Inside a robot's wrist this shaft takes up to 420 N m from a gear wheel at one end and hands it to a mitre gear near the middle, without any play, and it is also the axle of that side of the wrist. From the tool axis, the places along it are: needles running directly on a 26 mm journal from -57 to -41 mm, the mitre gear's hub from 20.9 to 44.5, a taper roller bearing of 30 mm bore from 45 to 57 between two 0.5 mm shims, the wheel's hub from 57.5 to 78.5, and a bearing of 25 mm bore from 79 to 91. Both hubs have broached bores with 28 teeth of module 1, 26.2 mm inside, and are pressed on; the mitre gear comes from the needle end, the rest from the other. It runs in oil; 1,500 a year.

The order of fitting sets the diameters. The 26 mm journal slips through the mitre gear's 26.2 mm bore. From the other end the 30 mm bearing passes over the wheel's spline, which is turned down to 29.62 mm, and the wheel passes over the 25 mm seat.

Each spline is 13 mm long and pressed in, so reversing torque finds no play. Between them the shaft is necked to 25.4 mm, just under the spline root, so that the hob runs out. Beside the wheel's spline the neck is only 8.6 mm long, so the hob there may be at most 37 mm across, or it cuts into the 30 mm bearing seat. At 420 N m this neck has 16 x 420,000 / (π x 25.4³) = 130 MPa of shear. Square corners at the 30 mm bearing seat would multiply this, and under reversing torque cracks would start there, so both necks run into the seat with a radius of 0.5 mm. Where the hubs end, 0.1 mm from the seat, this radius has brought the neck to 25.8 mm, which still clears their 26.2 mm bores.

The needles need a hard track, so the shaft is 16MnCr5, case hardened 0.7 mm deep. The splines and the thread are masked against the carbon: from both flanks such a case would take 1.4 of a tooth's 1.57 mm, and a tooth that is hard right through is brittle. The shaft is turned, both splines are hobbed, and the bearing seats are ground after hardening.

An M10 thread in the outer end serves to draw the wheel on.

The part in CadQuery (millimetres):

```python
"""Cross shaft."""

import math
import cadquery as cq


def polar(r, angle):
    return r * math.cos(math.radians(angle)), r * math.sin(math.radians(angle))


EDGE = 0.5
SEAT = 0.02
B32906 = (30, 47, 12)
NEEDLE = (26, 34, 16)
SHIM = 0.5  # nominal; each is chosen at assembly, to preload taper roller bearings or to set a mesh
CHEEK_FACE = 91
MITRE_BEARING_AT = 45
MITRE_END, MITRE_BEARING_END = MITRE_BEARING_AT - SHIM, MITRE_BEARING_AT + B32906[2]
SPLINE, SPLINE_NECK = 29.6, 25.4  # major diameter, and the necks; both splines are pressed in, without backlash
MITRE_SPLINE, CROSS_SPLINE = (1, 28, 21.5, 34.5), (1, 28, 66, 79)  # module, count, start, end
CROSS_NEEDLE_AT = 41
NECK_RADIUS = 0.5  # where the necks meet the bearing seat: against cracks, and clear of the hubs' bores
CROSS_TAP = (10, 8.5, 15, 19.5)  # to draw the wheel on by: thread, core, tapped length, depth


def gap_angle(module, count, r):
    """Half the angle of a 20 degree involute tooth gap at radius r."""
    def involute(angle):
        return math.tan(angle) - angle
    base = module * count / 2 * math.cos(math.radians(20))
    return math.degrees(math.pi / 2 / count - involute(math.radians(20)) + involute(math.acos(min(base / r, 1))))


def tooth_gaps(module, count, start, end):
    """All that the hob takes away; a tooth stands on +x."""
    pitch = module * count / 2
    root, out = pitch - 1.25 * module, pitch + 1.1 * module
    foot = max(pitch * math.cos(math.radians(20)), root + 0.3 * module)
    flank = [(r, gap_angle(module, count, r)) for r in (foot, (foot + out) / 2, out)]
    floor = flank[0][1] - math.degrees(0.2 * module / root)
    gaps = (
        cq.Workplane("XY", origin=(0, 0, start))
        .circle(out + 2)
        .moveTo(*polar(out, flank[2][1] - 180 / count))
    )
    for k in range(count):
        middle = (k + 0.5) * 360 / count
        before, after = ([polar(r, middle + s * a) for r, a in flank] for s in (-1, 1))
        gaps = (
            gaps.lineTo(*before[2])
            .threePointArc(before[1], before[0])
            .lineTo(*polar(root, middle - floor))
            .lineTo(*polar(root, middle + floor))
            .lineTo(*after[0])
            .threePointArc(after[1], after[2])
        )
    return gaps.close().extrude(end - start)


start = -CROSS_NEEDLE_AT - NEEDLE[2]
mitre_start, mitre_end = MITRE_SPLINE[2:]
cross_start, cross_end = CROSS_SPLINE[2:]
seat_start, seat_end = MITRE_END + 0.1, MITRE_BEARING_END + SHIM - 0.1
needle_r, neck_r = NEEDLE[0] / 2, SPLINE_NECK / 2
spline_r, seat_r, wheel_r = (SPLINE + SEAT) / 2, (B32906[0] + SEAT) / 2, (25 + SEAT) / 2

shaft = (
    cq.Workplane("XZ")
    .moveTo(0, start)
    .lineTo(needle_r - EDGE, start)
    .lineTo(needle_r, start + EDGE)
    .lineTo(needle_r, mitre_start - 10)
    .lineTo(neck_r, mitre_start - 10)
    .lineTo(neck_r, mitre_start)
    .lineTo(spline_r - EDGE, mitre_start)
    .lineTo(spline_r, mitre_start + EDGE)
    .lineTo(spline_r, mitre_end - EDGE)
    .lineTo(spline_r - EDGE, mitre_end)
    .lineTo(neck_r, mitre_end)
    .lineTo(neck_r, seat_start - NECK_RADIUS)
    .tangentArcPoint((neck_r + NECK_RADIUS, seat_start), relative=False)
    .lineTo(seat_r - EDGE, seat_start)
    .lineTo(seat_r, seat_start + EDGE)
    .lineTo(seat_r, seat_end - EDGE)
    .lineTo(seat_r - EDGE, seat_end)
    .lineTo(neck_r + NECK_RADIUS, seat_end)
    .tangentArcPoint((neck_r, seat_end + NECK_RADIUS), relative=False)
    .lineTo(neck_r, cross_start)
    .lineTo(spline_r - EDGE, cross_start)
    .lineTo(spline_r, cross_start + EDGE)
    .lineTo(spline_r, cross_end - EDGE)
    .lineTo(spline_r - EDGE, cross_end)
    .lineTo(wheel_r, cross_end)
    .lineTo(wheel_r, CHEEK_FACE - EDGE)
    .lineTo(wheel_r - EDGE, CHEEK_FACE)
    .lineTo(0, CHEEK_FACE)
    .close()
    .revolve(360, (0, 0, 0), (0, 1, 0))
)
shaft = shaft.cut(tooth_gaps(*MITRE_SPLINE)).cut(tooth_gaps(*CROSS_SPLINE))

thread, core, length, depth = CROSS_TAP
shaft = (
    shaft.faces(">Z")
    .workplane(origin=(0, 0, CHEEK_FACE))
    .cboreHole(core, thread, length, depth)
)

result = shaft
```
